Job: close the upper end of a touch probe's drum, back up three return springs and stop the moving cage. The datum is the disc's underside; angles are about the probe's axis.

- Above lies a metal ring with arms to three M3 tie studs, on radius 17.5 mm at 60°, 180° and 300°. Each stud clamps with 330 N.
- Below, a 5 mm pillar on each stud ends level with the datum, under a washer 7 mm across and 0.5 mm thick.
- Springs 5 mm across stand on radius 17.5 mm at 0°, 120° and 240°. Their upper ends lie 1.5 mm above the datum; each pushes with up to 4.8 N and must stay in place.
- A 13 mm plastic hub strikes the middle of the underside at the end of its lift.
- The drum's wall is 57 mm across and ends 0.4 mm below the datum, so the disc rests on the pillars alone.
- Ten are needed a year.

The loads are small and mostly clamp, so 3 mm acrylic sheet does, cut to the wall's 57 mm. Everything that needs depth is on the underside. The disc is milled with that side up, in one set-up, so the three washer recesses lie in one plane and the pillars hold the drum square.

Those recesses are 7.2 mm across and 0.5 mm deep, which sinks each washer flush. The washer spreads the pillar's 330 N over the acrylic. The stud holes are 3.4 mm.

Each spring gets a pocket 5.5 mm across and 1.5 mm deep. That puts its seat at the height asked for, keeps it from wandering, and leaves 1.5 mm of sheet behind it. A 0.3 mm chamfer at the mouth leads the coil in.

The middle stays plain and full thickness, as the face that the hub strikes.

The model, in FreeCAD:

```python
"""Top disc. z = 0 at its underside."""

import math

import FreeCAD as App
import Part
from FreeCAD import Vector

SHEET = 3
WAYS = 3
STEP = 360 // WAYS
SEAT_START = STEP // 2
POST_R = 17.5  # springs, and the tie studs midway between them
EDGE = 0.3
FIT = 0.2  # play of the washers in their recesses, on the diameter
M3 = 3
M3_CLEAR = 3.4
M6 = 6
WASHER = {M3: (3.2, 7), M6: (6.4, 12)}  # bore and outside of the plain washers
WASHER_T = 0.5  # 0.2 N m on an M3 gives 330 N, and 13 MPa at most on the acrylic under a washer
DRUM_D, DRUM_H = 57, 21
CEILING = DRUM_H - SHEET
RECESS_D = WASHER[M3][1] + FIT  # the pillars' washers lie flush
SPRING_POCKET_D, SPRING_POCKET_Z = 5.5, 19.5


def polar_points(start=0):
    angles = [math.radians(start + i * STEP) for i in range(WAYS)]
    return [Vector(POST_R * math.cos(a), POST_R * math.sin(a), 0) for a in angles]


top = Part.makeCylinder(DRUM_D / 2, SHEET)
for p in polar_points():
    top = top.cut(Part.makeCylinder(SPRING_POCKET_D / 2, SPRING_POCKET_Z - CEILING, p))

mouths = [e for e in top.Edges if e.CenterOfMass.z < 0.01 and e.Curve.Radius < POST_R]
top = top.makeChamfer(EDGE, mouths)

for p in polar_points(SEAT_START):
    top = top.cut(Part.makeCylinder(RECESS_D / 2, WASHER_T, p))
    top = top.cut(Part.makeCylinder(M3_CLEAR / 2, SHEET + 2, p - Vector(0, 0, 1)))

result = top
Part.show(result)
```
